- Ties the tops of a tilting yoke's two sides together, and anchors the actuator that swings a glass gripper.
- Datum: the tilt axis in the middle plane; x toward the crane, y to the right.
- Yoke sides: 20 mm plates at y = ±80 to ±100; their tops run from x = −52 to 30.
- Actuator: 20 kN either way, roughly along x, its line 36.5 mm below the yoke's top. Its stud, with a 24 mm spigot and 36 mm collar, hangs at x = 545, y = −240.
- A pin with a 33 mm head goes in from above at x = −75, y = 0.
- At full tilt, links rise through this level: within y = ±64 from x = −14 back, and at y = ±104 to ±114 from x = 20 back.
- A sheet guard hangs at y = −290, from x = 60 to 480.
- Outdoors, 150 a year.

The actuator pulls below the plate, and that sets the thickness. In 20 mm plate the offset to mid-thickness is 46.5 mm, so 20 kN bends it with 930 N m. Beside the stud the arm is about 90 mm wide, which gives 165 MPa with the pull itself. In 12 mm plate it would be over 400 MPa, past the yield of S355.

The rest of the outline dodges the links. A notch 144 mm wide, open to the rear from x = −18, lets the inner links through. For the outer ones the rear edges stop at x = 16, and the arm runs outside them. Ahead of the notch the plate runs across both yoke sides and ties them.

To the left it sweeps back as one arm to the stud, with a straight outer edge for the guard. A 38 mm hole passes the pin's head. It is one laser-cut plate with a drilled stud hole, welded to the yoke.

CAD program (OpenSCAD, mm):

```openscad
// Swing arm. z = 0 is its underside, which lies on the yoke's top, 302.5 above the tilt axis.

$fn = 192;

STUD_SPIGOT = [24, 10];
YOKE_IN = 80;
YOKE_T = 20;
SWING_X = -75;
YOKE_OUT = YOKE_IN + YOKE_T;
SWING_ANCHOR = [545, -240];
ARM_PLATE_T = 20;
SWING_ARM = [
    [-18, 72, 6], [16, 72, 6], [16, YOKE_OUT], [-55, YOKE_OUT],
    [-115, 30, 20], [-115, -115, 20], [55, -290], [580, -290, 10],
    [580, -205, 10], [170, -160, 60], [16, -120, 6], [16, -72, 6],
    [-18, -72, 6]
];
eps = 0.1;

function xy(p) = [p[0], p[1]];
function unit(v) = v / norm(v);

// The arc that rounds a corner, from the side of the point before to that of the point after.
function rounded(before, corner, after, r) =
    let (
        u = unit(before - corner),
        v = unit(after - corner),
        w = unit(u + v),
        half = acos(u * v) / 2,
        centre = corner + w * r / sin(half),
        middle = atan2(-w[1], -w[0]),
        sweep = sign(cross(v, u)) * (180 - 2 * half),
        steps = ceil($fn * abs(sweep) / 360)
    )
    [for (i = [0 : steps])
        let (a = middle + sweep * (i / steps - 0.5))
        centre + r * [cos(a), sin(a)]];

// A polygon. A point's third number rounds that corner.
module outline(points) {
    n = len(points);
    polygon([
        for (k = [0 : n - 1])
            let (p = points[k])
            each len(p) > 2
                ? rounded(xy(points[(k + n - 1) % n]), xy(p), xy(points[(k + 1) % n]), p[2])
                : [p]
    ]);
}

module hole(d, spot) {
    translate([spot[0], spot[1], -eps])
        cylinder(d = d, h = ARM_PLATE_T + 2 * eps);
}

difference() {
    linear_extrude(height = ARM_PLATE_T)
        outline(SWING_ARM);
    hole(STUD_SPIGOT[0], SWING_ANCHOR);
    hole(38, [SWING_X, 0]);  // way for the swing pin
}
```
